Gripper wiring and air end at a robot's wrist, where a fitter plugs them in by hand from below. The wrist's cheek offers an upright flat face with two M5 threads, side by side and 24 mm apart, and the part must hold three fittings that point down: a round M16 socket with a 26 mm square flange, and two M14 air unions with a 16 mm hexagon, each with a lock nut behind and a thread that reaches 18 mm up from the mounting face. The wrist moves all day in dust; 300 robots a year need one each.

Fittings that point down from an upright wall want a small shelf, so I fold an angle from 4 mm mild steel. It is laser-cut with all its holes, and nothing needs a thread, because the fittings bring their own nuts.

The shelf is 88 mm wide and stands out 42 mm. Its holes are 16.4 and twice 14.4 mm, in a row 27 mm from the wall, which leaves room for a spanner on the nuts. Spacings of 30 and 26 mm keep more than 7 mm between neighbouring flanges and hexagons, enough to press a union's ring and pull its tube.

The upright leg is 32 mm high. Its two screws sit 24 mm above the shelf's lower face, so their heads lie just above the ends of the fittings' threads.

The model, in build123d:

```python
"""Socket shelf. The wall's face is z = 0 and +Y points up at the wrist; the shelf's lower face lies on y = 0, and the fittings point to -Y."""

from functools import cache
from typing import NamedTuple
from build123d import *

DRAFT = 1.5
CLEARANCE = {3: 3.4, 4: 4.5, 5: 5.5, 6: 6.6, 8: 9, 10: 11, 12: 13.5}
SHEET, BEND_R, LEG, LEG_HOLE = 4, 4, 32, 24
CLIP_SCREW_PITCH = 24
USER_THREAD, AIR_THREAD = 16, 14
WAYS = {"+X": (1, 0, 0), "-X": (-1, 0, 0), "+Y": (0, 1, 0), "-Y": (0, -1, 0), "+Z": (0, 0, 1), "-Z": (0, 0, -1)}
CUT, KEEP = Mode.SUBTRACT, Mode.INTERSECT


def facing(way, at=(0, 0, 0), turn=0):
    """The place at a point whose Z looks that way; a slanted way is given as a vector."""
    normal = Vector(WAYS.get(way, way))
    across = Vector(0, 1, 0) if abs(normal.X) > 0.5 else Vector(1, 0, 0)
    return Plane(at, across - normal * across.dot(normal), normal).location * Rot(0, 0, turn)


def side(y):
    """The place at y whose sketches read as (x, z)."""
    return facing("-Y", (0, y, 0))


def outline(points, radius=0):
    """A polygon; a corner's third number is its own radius."""
    if sum(a[0] * b[1] - a[1] * b[0] for a, b in zip(points, [*points[1:], points[0]])) < 0:
        points = points[::-1]
    radii = [p[2] if len(p) > 2 else radius for p in points]
    with BuildSketch() as sketch:
        Polygon(*[p[:2] for p in points], align=None)
        for point, r in zip(points, radii):
            if r:
                fillet(sketch.vertices().sort_by_distance((*point[:2], 0))[0], r)
    return sketch.face()


def prism(place, face, height, taper=0, edge=0):
    """A face raised along the place's Z, with draft and a rounded top edge."""
    with BuildPart() as part:
        extrude(face, amount=height, taper=taper)
        if edge:
            fillet(part.faces().sort_by(Axis.Z)[-1].edges(), edge)
    return place * part.solid()


def rising(face, start, end, taper=DRAFT, edge=0):
    """A face drawn as (x, z), raised from one y to another; it narrows on its way."""
    solid = prism(Location(), face, abs(end - start), taper, edge)
    return side(start) * (solid if end < start else solid.mirror(Plane.XY))


def spun(profile):
    """A profile of (diameter, z) turned about Z."""
    with BuildPart() as part:
        with BuildSketch(Plane.XZ):
            add(outline([(p[0] / 2, *p[1:]) for p in profile]))
        revolve(axis=Axis.Z)
    return part.solid()


def rod(d, z0, z1, bore=0):
    return spun([(bore, z0), (d, z0), (d, z1), (bore, z1)])


class Angle(NamedTuple):
    """A leg on the wall and a flange that stands off it; holes as (x, y, d) in the leg and (x, z, d) in the flange."""
    wide: float
    reach: float
    holes: list
    eyes: list = []
    taps: list = []


PAIR = [(x * CLIP_SCREW_PITCH / 2, LEG_HOLE, CLEARANCE[5]) for x in (-1, 1)]
SOCKET_SHELF = Angle(88, 42, PAIR, [(-27, 27, USER_THREAD + 0.4), (3, 27, AIR_THREAD + 0.4), (29, 27, AIR_THREAD + 0.4)])


def bend_up(angle):
    section = [(0, 0, BEND_R + SHEET), (LEG, 0, 0), (LEG, SHEET, 0), (SHEET, SHEET, BEND_R), (SHEET, angle.reach, 0), (0, angle.reach, 0)]
    add(prism(facing("+X", (-angle.wide / 2, 0, 0)), outline(section), angle.wide))
    add(prism(Location(), outline([(-angle.wide / 2, -1, 0), (angle.wide / 2, -1, 0), (angle.wide / 2, LEG, 4), (-angle.wide / 2, LEG, 4)]), angle.reach), mode=KEEP)
    add(rising(outline([(-angle.wide / 2, -1, 0), (angle.wide / 2, -1, 0), (angle.wide / 2, angle.reach, 4), (-angle.wide / 2, angle.reach, 4)]), LEG + 1, -1, 0), mode=KEEP)
    add([*[Pos(x, y, 0) * rod(d, 0, SHEET) for x, y, d in angle.holes], *[facing("+Y", (x, 0, z)) * rod(d, 0, SHEET) for x, z, d in (*angle.eyes, *angle.taps)]], mode=CUT)


@cache
def make_socket_shelf():
    with BuildPart() as part:
        bend_up(SOCKET_SHELF)
    return part.part


result = make_socket_shelf()
```
